Rods pull a reactor's two yokes together. This lug passes one rod end's pull into a yoke bolt; it sits in a stray 50 Hz field and must also conduct for earthing.

Datum: the steel clamp's flat face, and the axis of the M8 bolt through it. "Inward" is towards the other yoke.

- The bolt has a 10 mm sleeve and washers up to 20 mm across.
- The clamp's face ends 17.5 mm or more inward.
- The M5 rod runs inward, 11 mm off the face, and pulls with 1.2 kN. Its nut and 11 mm conical washer sit on the outward side, 6.2 mm high.
- Wedges stand on some lugs' inward surface, 25.5 mm from the bolt axis.
- A live bar lies 17 mm off the face. Its heel, rounded to 9 mm, tops out 27 mm inward of the bolt. Keep 5.5 mm of air.
- Needed: 24,000 a year.

A rod parallel to the clamp and a bolt square to it call for a small angle. Aluminium 6061-T6 is non-magnetic and conducts well, and tin keeps its contact faces conducting. One extruded section, sawn into 24 mm lengths and drilled, suits 24,000 a year.

The leg is 5 mm thick and 36 mm long, enough to back the whole 20 mm washer. The shelf is 6 mm thick, and the nut on it stays clear of the bolt's washer.

The rod's pull acts 8.5 mm from the middle of the leg. Just beyond the shelf the leg sees 1,200 x 8.5 / (24 x 5²/6) = 102 MPa in bending and 10 MPa in tension. The 112 MPa is under half the alloy's yield.

The shelf reaches only 16 mm from the clamp, which keeps it clear of the live bar. The price is that the conical washer overhangs the tip by 0.5 mm.

The inward edge of the shelf's tip is rounded to 2 mm. At 0.5 mm, like the other edges, it would leave 5.7 mm of air with the lug centred on its bolt. But the 11 mm hole lets the lug settle 0.5 mm inward on the 10 mm sleeve, and that would leave 5.35 mm, 0.15 mm short. With the 2 mm rounding the settled lug keeps 6.0 mm.

The model, in build123d:

```python
"""Tie lug.

The clamp's face is y = 0, and the lug lies on its -y side.
z = 0 is the lug's inward surface and z runs outward; the bolt's axis is at z = 25.5.
"""

from build123d import *

BOLT_HOLE = 11
LUG_W, LUG_H, LUG_REACH, LUG_R = 24, 36, 16, 0.5
LUG_LEG_T, LUG_SHELF_T = 5, 6
LUG_BOLT_Z, LUG_TIE_Y, TIE_HOLE = 25.5, 11, 5.5
LUG_TIP_R = 2  # on the shelf's inward tip edge, for air to the live bar

with BuildPart() as lug:
    with BuildSketch(Plane.YZ) as section:
        Rectangle(LUG_LEG_T, LUG_H, align=(Align.MAX, Align.MIN))
        Rectangle(LUG_REACH, LUG_SHELF_T, align=(Align.MAX, Align.MIN))
        fillet(section.vertices().sort_by_distance((-LUG_REACH, 0, 0))[1:], LUG_R)
        fillet(section.vertices().sort_by_distance((-LUG_REACH, 0, 0))[0], LUG_TIP_R)
    extrude(amount=LUG_W / 2, both=True)
    with Locations(Pos(0, -LUG_LEG_T, LUG_BOLT_Z) * Rot(90, 0, 0)):
        Hole(BOLT_HOLE / 2, LUG_LEG_T)
    with Locations((0, -LUG_TIE_Y, LUG_SHELF_T)):
        Hole(TIE_HOLE / 2, LUG_SHELF_T)

result = lug.part
```
